- A robot's hollow upper arm has a round opening at the shoulder, through which the cable harness enters. It needs a cover.
- Opening: 216 mm in diameter, in a flat rim 268 mm across. Datum: its centre.
- The rim has six M6 threads on a 244 mm circle, at 30°, 90° and so on.
- The harness, 28 mm thick, passes through the centre in a slit rubber grommet, whose groove fits a 64 mm hole in a 3 mm wall.
- The harness has no plugs near the shoulder, and must be replaceable.
- Load: the tug of the moving cable loop, and knocks.
- 12 robots a year.

A whole disc could only be threaded over the harness from its end. Split across the middle, the cover closes round cables that are already laid, and opens again when they wear.

Each half is cut from a 262 mm disc, which stays 3 mm inside the rim's edge and overlaps the opening by 23 mm. The grommet sets the thickness at 3 mm and the centre hole at 64 mm. The seam lies along 0°, midway between two screws, so each half keeps three of its own. Each straight edge is cut back 0.2 mm, and the 0.4 mm gap lets both halves seat without touching.

The piece is flat and needs no bend: it is laser-cut from S235 and painted. One drawing serves both halves, as the second is the first turned by 180°.

CAD program (CadQuery, mm):

```python
"""Shoulder lid. One half of the lid; the two close round the laid harness."""

import cadquery as cq

CLEARANCE = {3: 3.4, 4: 4.5, 5: 5.5, 6: 6.6, 8: 9, 10: 11, 12: 13.5, 16: 17.5, 20: 22, 24: 26}  # ISO 273 medium
BOLT_CIRCLE, BOLT_COUNT, BOLT_START, BOLT_SIZE = 244, 6, 30, 6
GROMMET_HOLE = 64
LID_THICK = 3
SHOULDER_LID = 262
SEAM = 0.4

lid = (
    cq.Workplane("XY")
    .circle(SHOULDER_LID / 2)
    .circle(GROMMET_HOLE / 2)
    .extrude(LID_THICK)
)

other_half = (
    cq.Workplane("XY")
    .box(2 * SHOULDER_LID, SHOULDER_LID, LID_THICK, centered=(True, False, False))
    .translate((0, SEAM / 2 - SHOULDER_LID, 0))
)

# The clearance holes of the screw pattern
screw_holes = (
    cq.Workplane("XY")
    .polarArray(BOLT_CIRCLE / 2, BOLT_START, 360, BOLT_COUNT)
    .circle(CLEARANCE[BOLT_SIZE] / 2)
    .extrude(LID_THICK)
)

result = lid.cut(other_half).cut(screw_holes)
```
